Design the right half of a tracked robot's central frame; ten a year. It carries the axles, right equipment bay and 60 kg payload, and encloses the wiring. Datum: x forward from the robot's middle, y up from the axles, z outboard from the left half's joint face. The belt starts at z 22.

- Left half: 5 mm dowels at (−250, −38), (195, −38); M5 threads at (−316, 28), (±230, 92), (±75, 92), (±168, −38), (±42, −38), (240.2, ±28), (310.2, ±22).
- Rear axle, x −276.2: 40 mm pilot, six M6 on 52 mm from 30°, two 5 mm dowels at radius 26.5, ±120°, which bear its flipper's torque until a clutch slips at 180 N m.
- Gear case, from that axle: M5 at (52, ±47), (146, ±41); 5 mm dowels at (53, ±34). The case is open towards this half, which is its lid and keeps its grease in: 57 mm round the axle, and y ±57 to 154 ahead of it.
- Front axle, x 276.2: 45° dovetail slide, 84 mm wide at z 8, 7 mm high, moving −1.5/+4; M6 wedge screws from below, 34 behind and 6 ahead, z 13. A bridge that bears on the nose, x 326.2, draws the slide forward with 1000 N.
- Bay: M5 at x −82, −45, 45, 82, 130, 156, y ±26.
- Top, y 108: M5 at x −268, −215, 16, 50, 215, 268, z 10.
- M12 × 1.5 fittings: front face x 300, y 68 and 88, z 9.5; tail ledge y 70, x −312, z 10.
- Leads: into each axle 27 mm from its centre, towards the robot's middle; up to the tray at x −130.

The rear axle, the gear case and the front axle's slide must sit true to each other, so I mill the half from 6061 plate and finish those seats on one piece. At 19 mm thick it leaves 3 mm to the moving belt.

Pockets 16 mm deep from the joint face leave a 3 mm outer skin. With the left half they form a closed cable duct, and three windows 34 mm high let the leads into the bay. Material stays around the bay screws, and an 8 mm rail along the top takes the payload's screws.

The rear joint dowel has a round hole. The front one has a slot 7 × 5.04 mm that points at the first, so a small error in their spacing can't jam the halves. The case dowels are treated the same way.

The dovetail is open at the nose, so the slide enters from the front. Four joint screws sit countersunk in its floor, and the slide passes over them.

The part in CadQuery (millimetres):

```python
"""Right spine half."""

import math
import cadquery as cq

PITCH = 12.7
WHEEL_TEETH = 30
MAIN_LUGS = 39
HALF_BASE = (MAIN_LUGS * 3 - WHEEL_TEETH) * PITCH / 4
SPINE_T, SPINE_SKIN, SPINE_R, SPINE_TOP = 19, 3, 50, 108
LEDGE_X = 300
LEDGE_Y = 70
GLAND_X = 312
GLAND_Z = 10
CHIN_R, BROW_Y, PORT_YS, PORT_AT = 38, 52, (68, 88), 9.5  # the front end, with this half's two M12 ports
DUCT_Y, DUCT_FROM, DUCT_TO, RIB_T, ROOM_TOP, WAY_DEPTH = 23.5, -238, 205, 5, 100, 5.5
SPINE_WINDOWS = [(-92, 40), (0, 124), (136, 128)]  # middle, length
SPINE_BOLTS = [(-316, 28), *((s * x, y) for x, y in ((230, 92), (75, 92), (168, -38), (42, -38)) for s in (-1, 1))]
SPINE_DOWELS, SPINE_DOWEL_DEPTH = [(-250, -38), (195, -38)], 10.6
DOWEL_SLOT_L, DOWEL_SLOT_W = 7, 5.04  # for the second dowel of the spine and of each gear case
TRAY_RAIL, DECK_RAIL, RAIL_BOLT_Z = (-268, -215, 16), (50, 215, 268), 10
RISER_X = 130
TAIL_WAY = -198
FRONT_WAY = 185
MAIN_TAKE_UP = (-1.5, 4)  # back to slide a belt on, and forward
SLIDE_AT = 8
DOVETAIL_Y, DOVETAIL_H, DOVETAIL_R, DOVETAIL_BACK = 42, 7, 16, 65
WEB_BOLTS = [(HALF_BASE + x, s * y) for x, y in ((34, 22), (-36, 28)) for s in (-1, 1)]
LOCK_XS = (-34, 6)
LOCK_AT = 13
PILOT_D = 40
BASE_PCD = 52
DOWEL_R = 26.5
CABLE_R = 27
CABLE_W = 10
DOWEL_SLIP = 0.02  # where both dowels bear a flipper's torque, they are pressed into one piece and slide into holes of an oversize reamer in the other
CASE_R = 57
CASE_L = 154
CASE_BOLTS = [(x, s * y) for x, y in ((52, 47), (146, 41)) for s in (-1, 1)]
CASE_DOWELS = [(53, -34), (53, 34)]
PAN_BOLTS, PAN_BOLT_Y = (-82, -45, 45, 82, 130, 156), 26
CLEARANCE = {2: 2.4, 3: 3.4, 4: 4.5, 5: 5.5, 6: 6.6, 8: 9}
COUNTERBORE = {3: 6, 4: 7.5, 5: 9.5, 6: 11}


def polar(r, angle):
    return r * math.cos(math.radians(angle)), r * math.sin(math.radians(angle))


def ring(pcd, count, start=0):
    return [polar(pcd / 2, start + 360 * k / count) for k in range(count)]


def drill(part, face, points, d, depth):
    """Holes into a face, at points in its own axes."""
    return part.copyWorkplane(face).pushPoints(points).hole(d, depth)


def sectors(r1, r2, angles, web, corner, depth):
    """Windows between spokes of even width; angles: (from, to) of each."""
    windows = cq.Workplane()
    for a, b in angles:
        inner, outer = (math.degrees(math.asin(web / 2 / r)) for r in (r1, r2))
        middle = (a + b) / 2
        windows = windows.union(
            cq.Workplane()
            .moveTo(*polar(r1, a + inner))
            .lineTo(*polar(r2, a + outer))
            .threePointArc(polar(r2, middle), polar(r2, b - outer))
            .lineTo(*polar(r1, b - inner))
            .threePointArc(polar(r1, middle), polar(r1, a + inner))
            .close()
            .extrude(depth)
            .edges("|Z")
            .fillet(corner)
        )
    return windows


SPINE_END, CASE_FRONT = HALF_BASE + SPINE_R, CASE_L - HALF_BASE
BAY_BOLTS = [(x, s * PAN_BOLT_Y) for x in PAN_BOLTS for s in (-1, 1)]
BASE_BOLTS, BASE_DOWELS = ring(BASE_PCD, 6, 30), [polar(DOWEL_R, s * 120) for s in (-1, 1)]


def at_tail(points):
    """Places about the rear axle, in the spine's axes."""
    return [(x - HALF_BASE, y) for x, y in points]


def rectangles(bounds, depth):
    blocks = cq.Workplane()
    for x0, x1, y0, y1 in bounds:
        blocks = blocks.union(cq.Workplane(origin=(x0, y0, 0)).box(x1 - x0, y1 - y0, depth, centered=False))
    return blocks


def rounded_rectangle(length, width, r):
    return cq.Sketch().rect(length, width).vertices().fillet(r)


def spine_plate():
    x, y = polar(CASE_R, 210)
    plate = (
        cq.Workplane()
        .polyline([
            (-HALF_BASE, -CASE_R), (CASE_FRONT + 6, -CASE_R), (CASE_FRONT + 26, -SPINE_R), (SPINE_END, -SPINE_R), (SPINE_END, BROW_Y), (LEDGE_X, BROW_Y), (LEDGE_X, SPINE_TOP),
            (-LEDGE_X, SPINE_TOP), (-LEDGE_X, LEDGE_Y), (-SPINE_END, LEDGE_Y), (-SPINE_END, math.sqrt(CASE_R**2 - SPINE_R**2)),
        ])
        .threePointArc((x - HALF_BASE, y), (-HALF_BASE, -CASE_R))
        .close()
        .extrude(SPINE_T)
    )
    plate = plate.edges("|Z").edges(">X").edges("<Y").fillet(CHIN_R)
    plate = (
        plate.edges("|Z")
        .filter(lambda e: 1 < e.Center().y < BROW_Y - 1 or e.Center().y < 0 and CASE_FRONT < e.Center().x < 0)
        .fillet(12)
    )
    return plate.edges("|Z").filter(lambda e: e.Center().y > BROW_Y - 1).fillet(3.2)


def inside_corners(pocket):
    """The corners of a pocket that a cutter leaves round."""
    rooms = pocket.solids().vals()

    def is_inside_corner(edge):
        at = edge.Center()
        return sum(any(room.isInside(at + cq.Vector(x, y, 0)) for room in rooms) for x, y in ring(1, 8, 22.5)) < 4

    return pocket.edges("|Z").filter(is_inside_corner)


def spine_pockets():
    # The cable duct and the rooms above and below it
    rib, front, depth = DUCT_Y + RIB_T, FRONT_WAY - 11, SPINE_T - SPINE_SKIN
    pockets = rectangles([
        (DUCT_FROM, DUCT_TO, -DUCT_Y, DUCT_Y), (10 - HALF_BASE, 0, -6.5, 6.5), (TAIL_WAY - 12, TAIL_WAY + 12, 0, 40), (-RISER_X, 34 - RISER_X, 0, 40), (front, DUCT_TO, 0, ROOM_TOP),
        (-153, -3, rib, ROOM_TOP), (3, front - 6, rib, ROOM_TOP), (front, 290, 58, ROOM_TOP),
        (TAIL_WAY - 12, -159, rib, ROOM_TOP), (-290, -159, 56, ROOM_TOP), (-290, -234, 40, ROOM_TOP), (-320, -280, 40, 61),
        *((a, b, -45, -rib) for a, b in ((-212, -180), (-118, -92), (-32, 32), (92, 120))),
    ], depth)
    pockets = (
        pockets
        .cut(rectangles([(x - 8, x + 8, y - 8, SPINE_TOP) for x, y in SPINE_BOLTS if y > LEDGE_Y], depth))
        .cut(rectangles([(x - 8, x + 8, DUCT_Y, y + 8) for x, y in at_tail(CASE_BOLTS[-1:])], depth))
        .cut(cq.Workplane().pushPoints(BAY_BOLTS).circle(5).extrude(depth))
    )
    crescent = sectors(38, 52, [(160, 285)], 2, 4.2, depth).translate((-HALF_BASE, 0, 0))
    return inside_corners(pockets).fillet(4.2).union(crescent)


def spine_ways():
    # Shallow cable ways: up to the tray, to the tail glands and to the front axle
    return rectangles([
        (-RISER_X - 8, -RISER_X + 8, ROOM_TOP - 6, SPINE_TOP + 6), (-242, TAIL_WAY - 4, 41, 53), (DUCT_TO - 6, HALF_BASE - 10, -6.5, 6.5),
    ], WAY_DEPTH)


def spine_windows():
    windows = cq.Workplane()
    for x, length in SPINE_WINDOWS:
        windows = windows.union(cq.Workplane(origin=(x, 0, 0)).placeSketch(rounded_rectangle(length, 34, 8)).extrude(SPINE_T))
    return windows


def keyhole(bore, reach, travel=0):
    """An axle's bore with a notch at its side: the plugs pass the bore, and their leads then lie in the notch."""
    hole = cq.Workplane().slot2D(bore + travel, bore) if travel else cq.Workplane().circle(bore / 2)
    notch = cq.Workplane(origin=(reach / 2, 0, 0)).slot2D(reach, CABLE_W).extrude(SPINE_T)
    return hole.extrude(SPINE_T).union(notch)


def slide_window():
    back, forward = MAIN_TAKE_UP
    return keyhole(30, 45, forward - back).rotate((0, 0, 0), (0, 0, 1), 180).translate((HALF_BASE + (back + forward) / 2, 0, 0))


def dowel_slot(dowels, depth):
    """Of two dowels the first stands in a reamed hole; the second lies in this slot, which points at the first and only stops the turn."""
    (x1, y1), (x2, y2) = dowels
    angle = math.degrees(math.atan2(y2 - y1, x2 - x1))
    return cq.Workplane(origin=(x2, y2, 0)).slot2D(DOWEL_SLOT_L, DOWEL_SLOT_W, angle).extrude(depth)


def dovetail_section(inset=0):
    length = DOVETAIL_BACK + SPINE_R + 2 * DOVETAIL_R
    return cq.Workplane(origin=(HALF_BASE - DOVETAIL_BACK + length / 2, 0, SLIDE_AT + inset)).placeSketch(
        rounded_rectangle(length - 2 * inset, 2 * (DOVETAIL_Y - inset), DOVETAIL_R - inset)
    )


CABLE_NOTCH = CABLE_R + CABLE_W / 2 + 1
DOWEL_HOLES, CASE_DOWEL_DEPTH = at_tail(CASE_DOWELS[:1]) + SPINE_DOWELS[:1], 8.6
OUTSIDE = cq.Workplane("XY", origin=(0, 0, SPINE_T))
TOP_EDGE = cq.Workplane("ZX", origin=(0, SPINE_TOP, 0))
LEDGE = cq.Workplane("ZX", origin=(0, LEDGE_Y, 0))
FRONT = cq.Workplane("YZ", origin=(LEDGE_X, 0, 0))
UNDERSIDE = cq.Workplane("XZ", origin=(0, -SPINE_R, 0))
RAIL_TAPS = [(RAIL_BOLT_Z, x) for x in TRAY_RAIL + DECK_RAIL]
PORTS = [(y, PORT_AT) for y in PORT_YS]
LOCKS = [(HALF_BASE + x, LOCK_AT) for x in LOCK_XS]


def spine_half():
    """The right half, without the screws and the second dowel that join the two."""
    half = (
        spine_plate()
        .cut(spine_pockets())
        .cut(spine_ways())
        .cut(spine_windows())
        .cut(keyhole(PILOT_D, CABLE_NOTCH).translate((-HALF_BASE, 0, 0)))
        .cut(slide_window())
        .cut(dovetail_section().extrude(DOVETAIL_H, taper=45))
        .cut(dovetail_section(DOVETAIL_H).extrude(SPINE_T))
        .cut(dowel_slot(at_tail(CASE_DOWELS), CASE_DOWEL_DEPTH).translate((0, 0, SPINE_T - CASE_DOWEL_DEPTH)))
    )
    half = drill(half, OUTSIDE, at_tail(BASE_DOWELS), 5 + DOWEL_SLIP, SPINE_T)
    half = drill(half, OUTSIDE, DOWEL_HOLES, 5, SPINE_T)
    half = drill(half, OUTSIDE, at_tail(BASE_BOLTS), 6, SPINE_T)
    half = drill(half, OUTSIDE, BAY_BOLTS + at_tail(CASE_BOLTS), 5, SPINE_T)
    half = drill(half, TOP_EDGE, RAIL_TAPS, 5, SPINE_TOP - ROOM_TOP + 2)
    half = drill(half, UNDERSIDE, LOCKS, 6, SPINE_R - DOVETAIL_Y + DOVETAIL_H + 1)
    half = drill(half, LEDGE, [(GLAND_Z, -GLAND_X)], 12, 14)
    return drill(half, FRONT, PORTS, 12, 14)


def make_right_spine_half():
    return (
        spine_half()
        .cut(dowel_slot(SPINE_DOWELS, SPINE_DOWEL_DEPTH))
        .copyWorkplane(OUTSIDE)
        .pushPoints(SPINE_BOLTS)
        .cboreHole(CLEARANCE[5], COUNTERBORE[5], 9)
        # For ISO 10642 heads
        .copyWorkplane(cq.Workplane("XY", origin=(0, 0, SLIDE_AT)))
        .pushPoints(WEB_BOLTS)
        .cskHole(CLEARANCE[5], 2 * 1.12 * 5, 90)
    )


result = make_right_spine_half()
```
